This pin locates a carrier at its workstation: an operator presses it down into a floor socket and latches it by hand. Heights are from the floor.

The socket takes a 30 mm pin, 30 mm deep; I want at least 20 mm engaged. Raised, the tip must clear the floor by 30 mm. The pin slides in a fixed sleeve with a 30.5 mm bore from 40 to 48, a 46 mm bore above that, and a 45 mm bush from 253 to 273. A return spring, 31 mm inside and 36 outside, stands on the ledge at 48. A fixed M8 screw at 243 points inward and ends 19 mm from the axis. A proximity sensor at 130 must see the pin's full diameter before the tip reaches the floor. A cap goes on top with a central M12 screw.

Side load at the socket is 1,500 N. Indoors; 40 a year.

Socket and bush fix the two diameters, so this is a stepped bar: C45, turned from both ends, milled and blackened. The 30 mm tip has a 3 mm lead. The body is 44.94 mm for the 45 mm bush.

The shoulder stands at 155 when raised. The spring pushes on it, and its full diameter reaches the sensor's axis after 26 mm of travel, with the tip still 9 mm above the floor.

The M8 screw runs in an 8.4 mm slot that allows 60 mm of stroke, from 35 mm above the floor to 25 below. At its upper end, where the screw stands once the pin is down, the slot turns 40° and ends in a 2 mm catch. The spring lifts the pin into it, leaving 23 mm engaged, so no separate latch is needed.

With the side load halfway down the engaged tip, bending at the lower guide is 1,500 × 51 / 2,650 mm³ = 29 MPa. The top has an M12 thread 30 mm deep for the cap.

The model, in FreeCAD:

```python
"""Front pin."""

import math
import FreeCAD as App
import Part
from FreeCAD import Vector

PITCH = {3: 0.5, 4: 0.7, 5: 0.8, 6: 1, 8: 1.25, 10: 1.5, 12: 1.75, 22: 1.5}
TAP_ROOM = 5


def sin(degrees):
    return math.sin(math.radians(degrees))


TOW_TRAVEL = 60
TOW_TURN = 40
TOW_CATCH = 2
TOW_D, TOW_TIP_D, TOW_TIP, TOW_LEAD, TOW_STEP, TOW_TOP = 44.94, 30, 35, 3, 155, 356
TOW_SCREW_Z, TOW_SLOT_W, TOW_SLOT_DEEP, TOW_LEG_DEEP = 243, 8.4, 5, 6.5
TOW_THREAD = 30


def lathe_outline(*steps):
    """Half a section through the z axis, from (diameter, z) corners."""
    points = [Vector(d / 2, 0, z) for d, z in steps]
    return Part.Face(Part.makePolygon(points + points[:1]))


def tapped_hole(size, depth):
    """A blind tapped hole that goes down from z = 0 and ends in the drill's point."""
    core, drilled = round(size - PITCH[size] + 0.001, 1), depth + TAP_ROOM
    outline = lathe_outline((0, 0), (size, 0), (size, -depth), (core, -depth), (core, -drilled), (0, -drilled - 0.3 * core))
    return outline.revolve(Vector(0, 0, 0), Vector(0, 0, 1), 360)


def line(a, b):
    """A straight edge in the XZ plane, between (x, z) points."""
    return Part.LineSegment(Vector(a[0], 0, a[1]), Vector(b[0], 0, b[1])).toShape()


def arc(a, b, c):
    """An arc in the XZ plane, through three (x, z) points."""
    return Part.Arc(*[Vector(x, 0, z) for x, z in (a, b, c)]).toShape()


def side_cutter(edges, deep):
    """A cutter for the pin's -y side, from its outline; it runs out past the surface."""
    face = Part.Face(Part.Wire(edges))
    face.translate(Vector(0, deep - TOW_D / 2, 0))
    return face.extrude(Vector(0, -deep - 1, 0))


TOW_STEPS = [(0, TOW_TIP), (TOW_TIP_D - 2 * TOW_LEAD, TOW_TIP), (TOW_TIP_D, TOW_TIP + TOW_LEAD), (TOW_TIP_D, TOW_STEP), (TOW_D - 2, TOW_STEP), (TOW_D, TOW_STEP + 1),
             (TOW_D, TOW_TOP - 1), (TOW_D - 2, TOW_TOP), (0, TOW_TOP)]
TOW_LEG = (TOW_D / 2 - TOW_SLOT_DEEP) * sin(TOW_TURN)

pin = lathe_outline(*TOW_STEPS).revolve(Vector(0, 0, 0), Vector(0, 0, 1), 360)
pin = pin.cut(tapped_hole(12, TOW_THREAD).translated(Vector(0, 0, TOW_TOP)))

r = TOW_SLOT_W / 2
low = TOW_SCREW_Z - 4 + r  # its ends meet the M8 screw
high = TOW_SCREW_Z + TOW_TRAVEL + 4 - r
slot = side_cutter([
    line((r, low), (r, high)),
    arc((r, high), (0, high + r), (-r, high)),
    line((-r, high), (-r, low)),
    arc((-r, low), (0, low - r), (r, low)),
], TOW_SLOT_DEEP)
pin = pin.cut(slot)

# the bayonet's leg and its catch
leg_z = TOW_SCREW_Z + TOW_TRAVEL
catch_z = leg_z - TOW_CATCH
corner = math.sqrt(r**2 - (r - TOW_CATCH) ** 2)  # where the catch's round end meets the leg
leg = side_cutter([
    line((TOW_LEG, leg_z + r), (0, leg_z + r)),
    arc((0, leg_z + r), (-r * sin(45), leg_z + r * sin(45)), (-r, leg_z)),
    line((-r, leg_z), (-r, catch_z)),
    arc((-r, catch_z), (0, catch_z - r), (corner, leg_z - r)),
    line((corner, leg_z - r), (TOW_LEG, leg_z - r)),
    arc((TOW_LEG, leg_z - r), (TOW_LEG + r, leg_z), (TOW_LEG, leg_z + r)),
], TOW_LEG_DEEP)
leg.rotate(Vector(0, 0, 0), Vector(0, 0, 1), -TOW_TURN)
pin = pin.cut(leg)

result = pin
Part.show(result)
```
